This is the hard sleeve for a pliers handle; we need 200,000 a year. Measure u from the pivot along the handle, v outward from its axis.

It covers a steel shank that follows an arc of 300 mm radius, centred at u = 50, v = −292. The shank is about 11.4 × 11 mm at u = 13, 10.55 × 10.6 mm at 23 and 6.9 × 7.8 mm at 122, and ends round at 125.5. On its outer side, at u = 72 and 104, it has barbs up to 2 mm long, 5 mm wide and 0.6 to 0.8 mm high, steep towards the pivot.

A soft cushion will be moulded onto the outer side, from u = 34 to the end, beyond a line through (41, 9.5), (77, 12.7), (108, 6.6) and (122, 0.9). It is 1.8 mm thick on the faces and 1.3 to 2.8 mm at the crest.

Hands are greasy, squeeze with 500 N and must not reach the head. Use is indoors, 5 to 40 °C. The sleeve goes on last, without glue.

The shank's arc settles how this sleeve is made and fitted. Its bore follows the same 300 mm radius and narrows towards the end, so the mould's core swings out and the sleeve swings on.

I injection mould it in polypropylene, which is cheap, stiff and sound at 5 °C. The outside has 1° of draft. The bore is 0.1 mm smaller than the shank, so the sleeve is pressed on warm; whether it sits tight on every forging is to be tested. Two windows, about 2.8 by 5.7 mm, drop over the barbs, whose steep sides then stop it from pulling off. A vent of about 2 mm near the end lets trapped air out.

Against slipping, a guard at u = 23 stands 10.5 mm beyond the palm surface behind it and runs on as a 1.7 mm ridge over both faces. Behind it the body is 17.2 mm thick and bowed outward for the palm. A stepped recess takes the cushion, so that its border ends flush.

The model, in FreeCAD:

```python
"""Grip."""

import FreeCAD as App
import Part
from FreeCAD import Vector
from math import cos, radians, sin, sqrt, tan

HEAD_T = 11
HEAD_W = 28.5
FACE, SIDE = HEAD_T / 2, HEAD_W / 2
ROOT_R = 0.5
NECK_SHOULDER = 25  # degrees from the y axis
LEAN = 10
COLLAR_U = 13.2
NECK_X, NECK_Y, BEND_R = 11.5, 2.7, 10  # the neck's inner side begins here, and its back bends to run beside it
NECK_ANGLE, NECK_END = 16, 22  # under the collar both rise at this angle, and have run out at this x
FORGE_DRAFT, MOULD_DRAFT = 6, 1
BOW_U, BOW_V, BOW_R = 50, 8, 300  # its crest and radius
FLARE = [(COLLAR_U, -6.3, 7.9, 6.7, 1), (15.5, -5.45, 7.1, 6.05, 1), (18, -4.95, 6.45, 5.55, 1), (20.5, -4.8, 6.05, 5.35, 1),
         (23, -4.75, 5.8, 5.3, 1)]
SHANK = [FLARE[-1], (32, -4.65, 4.9, 5.15, 0.9), (42, -4.5, 4.55, 5, 0.82), (53, -4.2, 4.5, 4.95, 0.78),
         (64, -3.8, 4.5, 4.9, 0.75), (76, -3.3, 4.45, 4.8, 0.75), (88, -3, 4.4, 4.7, 0.75), (100, -2.9, 4.35, 4.55, 0.75),
         (111, -2.85, 4.25, 4.3, 0.75), (122, -2.8, 4.1, 3.9, 0.7)]
COLLAR = [(COLLAR_U, -0.5, 15.7, 7.8, 1), (15.6, -1.1, 15.3, 7.8, 0.97), (18.4, -2, 15, 7.8, 0.92)]
GUARD = [COLLAR[-1], (19.2, -2.3, 15.1, 7.85, 0.91), (19.9, -2.5, 15.6, 8.05, 0.9), (20.5, -2.7, 17.2, 8.4, 0.88),
         (20.7, -2.7, 19.8, 8.9, 0.86), (20.9, -2.8, 22.7, 9.4, 0.84), (21.6, -2.8, 24.5, 10, 0.82),
         (23.2, -2.9, 25.2, 10.3, 0.8), (24.8, -2.8, 24.4, 10, 0.8), (25.4, -2.8, 22.6, 9.6, 0.8),
         (25.6, -2.8, 19.8, 9.2, 0.8), (26.1, -2.7, 17.2, 8.9, 0.8), (27.2, -2.6, 15.5, 8.7, 0.8),
         (28.6, -2.5, 14.8, 8.6, 0.8), (30, -2.4, 14.7, 8.6, 0.8)]
PALM = [GUARD[-1], (35, -1.8, 14.7, 8.6, 0.79), (42, -1.1, 14.9, 8.6, 0.78), (52, -0.1, 15.7, 8.6, 0.76),
        (63, 1.2, 17, 8.6, 0.74), (75, 2.1, 17.7, 8.6, 0.72), (87, 1.2, 16.9, 8.6, 0.72), (99, -1.5, 14.6, 8.4, 0.72),
        (111, -5.1, 10.8, 8.1, 0.72), (122, -8.2, 6.6, 7.6, 0.7)]
SEAM_V = (PALM[0][1] + PALM[0][2]) / 2  # the mould's seam over collar and guard
GRIP_END, DROOP = 8, 0.22  # the round end's length, and its slope toward the other handle
BORE_END = 4.5  # the round end of the grip's bore
GRIP_FIT = 0.1  # the bore is so much smaller than the shank
BARB_U, WINDOW = (72, 104), (2.6, 5.5)  # barbs on the shank's back catch in windows of the grip, under the pad
VENT_U, VENT_D = 116, 2  # lets the air out as the grip goes on
PAD_T = [1.3, 1.3, 1.3, 1.6, 2.2, 2.7, 2.8, 2.5, 1.9, 1.4]  # at the palm's sections
PAD_SIDE = 1.8  # on its faces and end
PAD_NOSE = [(33.6, 16), (35.6, 11.8), (41, 9.5)]
PAD_BORDER = [PAD_NOSE[-1], (58, 11.4), (77, 12.7), (93, 11.1), (108, 6.6), (122, 0.9), (132, -3.3)]


def arc(u):
    """The v of the shank's arc."""
    return BOW_V - BOW_R + sqrt(BOW_R**2 - (u - BOW_U) ** 2)


RISE = (NECK_END - NECK_X) * tan(radians(NECK_ANGLE))
NECK = [(NECK_X, NECK_Y), (NECK_END, NECK_Y + RISE), (NECK_END, SIDE + RISE), (NECK_X, SIDE), (SIDE * tan(radians(NECK_SHOULDER)), SIDE)]


def section(u, inner, outer, half, full, seam=None, forged=False):
    """A full oval across the handle. It has draft from its middle plane if forged, else from the mould's seam."""
    seam = (inner + outer) / 2 if seam is None else seam
    # quarters that meet smoothly are one edge, so that the loft has no seam there
    edges = []
    for v, other, up in ((inner, outer, 1), (outer, inner, -1)):
        reach = full * (v - seam)
        if forged:
            side = up * tan(radians(FORGE_DRAFT)) * full * half
            poles = [
                (v, 0),
                (v + side, up * full * half),
                (seam + reach, up * half),
                (seam + full * (other - seam), up * half),
                (other - side, up * full * half),
                (other, 0),
            ]
        else:
            top = half - tan(radians(MOULD_DRAFT)) * abs(reach)
            poles = [
                (seam, up * half),
                (seam + reach, up * top),
                (v, up * full * half),
                (v, -up * full * half),
                (seam + reach, -up * top),
                (seam, -up * half),
            ]
        curve = Part.BSplineCurve()
        curve.buildFromPolesMultsKnots([Vector(u, y, z) for y, z in poles], [4, 2, 4], [0.0, 0.5, 1.0], False, 3)
        edges.append(curve.toShape())
    return Part.Wire(edges)


def loft(sections):
    return Part.makeLoft(sections, True, False, False, 8)


def dome(row, length):
    """The sections that close a handle behind its last one."""
    u, inner, outer, half, full = row
    rows = []
    for angle in range(0, 90, 14):
        size, along = cos(radians(angle)), sin(radians(angle))
        v, wide = (inner + outer) / 2 - DROOP * length * along, size * (outer - inner) / 2
        rows.append((u + length * along, v - wide, v + wide, size * half, full))
    return rows


def bowed(rows, end, forged=False):
    """A bowed bar through its sections, with a round end."""
    bar = loft([section(*row, forged=forged) for row in rows])
    return bar.fuse(loft([section(*row, forged=forged) for row in dome(rows[-1], end)]))


def on_arc(rows, less=0):
    """The shank's sections in the handle's frame, smaller by less on every side."""
    return [(u, arc(u) + inner + less, arc(u) + outer - less, half - less, full)
            for u, inner, outer, half, full in rows]


def grip_outside():
    """Collar, guard and palm as the hand feels them, hard and soft plastic together; x is u and y is v."""
    collar = loft([section(*row, SEAM_V) for row in COLLAR])
    guard = loft([section(*row, SEAM_V) for row in GUARD])
    return collar.fuse(guard).fuse(bowed(PALM, GRIP_END))


def pad_room():
    """All that lies beyond the pad's border and outside the hard core under it."""
    core = [(u, inner + t, outer - t, half - PAD_SIDE, full) for (u, inner, outer, half, full), t in zip(PALM, PAD_T)]
    curve = Part.BSplineCurve()
    curve.interpolate(Points=[Vector(x, y, 0) for x, y in PAD_BORDER])
    border = curve.toShape()
    nose = Part.BSplineCurve()
    nose.interpolate(
        Points=[Vector(x, y, 0) for x, y in PAD_NOSE],
        InitialTangent=Vector(0.2, -1, 0),
        FinalTangent=border.tangentAt(border.FirstParameter),
    )
    back = Part.makePolygon([
        Vector(*PAD_BORDER[-1], 0),
        Vector(PAD_BORDER[-1][0], HEAD_W, 0),
        Vector(PAD_NOSE[0][0], HEAD_W, 0),
        Vector(*PAD_NOSE[0], 0),
    ])
    outline = Part.Face(Part.Wire([nose.toShape(), border] + back.Edges))
    room = outline.extrude(Vector(0, 0, HEAD_T)).fuse(outline.extrude(Vector(0, 0, -HEAD_T)))
    return room.cut(bowed(core, GRIP_END - PAD_SIDE))


def bore():
    """The head's faces and the neck's sides are cut on until they run out in the flare."""
    less = GRIP_FIT / 2
    shank = loft([section(*row, forged=True) for row in on_arc(FLARE, less)])
    shank = shank.fuse(bowed(on_arc(SHANK, less), BORE_END, forged=True))
    outline = Part.makePolygon([Vector(x, y, -FACE) for x, y in NECK + NECK[:1]])
    neck = Part.Face(outline).extrude(Vector(0, 0, HEAD_T))
    corner = Vector(NECK_X, SIDE, 0)
    bend = min(neck.Edges, key=lambda edge: edge.CenterOfMass.distanceToPoint(corner))
    neck = neck.makeFillet(BEND_R, [bend])
    waste = Part.makeBox(NECK_END, HEAD_W, 2 * HEAD_T, Vector(0, 0, -HEAD_T)).cut(neck)
    waste.rotate(Vector(0, 0, 0), Vector(0, 0, 1), -LEAN)
    return shank.cut(waste)


def window(u):
    """Two wedges that cross, with a quarter of a cone in each corner."""
    x, z = WINDOW[0] / 2 - ROOT_R, WINDOW[1] / 2 - ROOT_R
    end_r = ROOT_R + HEAD_T * tan(radians(MOULD_DRAFT))
    long = Part.makeWedge(-x, 0, -z - ROOT_R, -z - end_r, -x, x, HEAD_T, z + ROOT_R, z + end_r, x)
    wide = Part.makeWedge(-x - ROOT_R, 0, -z, -z, -x - end_r, x + ROOT_R, HEAD_T, z, z, x + end_r)
    corners = []
    for angle, corner_x, corner_z in ((0, x, -z), (90, -x, -z), (180, -x, z), (270, x, z)):
        corner = Part.makeCone(ROOT_R, end_r, HEAD_T, Vector(0, 0, 0), Vector(0, 0, 1), 90)
        corner.rotate(Vector(0, 0, 0), Vector(1, 0, 0), -90)
        corner.rotate(Vector(0, 0, 0), Vector(0, 1, 0), angle)
        corner.translate(Vector(corner_x, 0, corner_z))
        corners.append(corner)
    hole = long.multiFuse([wide] + corners)
    hole.translate(Vector(u, arc(u), 0))
    return hole


def vent():
    end_r = VENT_D / 2 + HEAD_T * tan(radians(MOULD_DRAFT))
    return Part.makeCone(VENT_D / 2, end_r, HEAD_T, Vector(VENT_U, arc(VENT_U), 0), Vector(0, -1, 0))


def make_grip():
    """A sleeve that is pressed onto the shank, warm. The pins that steady the mould's core leave its windows and vent."""
    grip = grip_outside().cut(pad_room())
    for u in BARB_U:
        grip = grip.cut(window(u))
    return grip.cut(vent()).cut(bore())


result = make_grip()
Part.show(result)
```
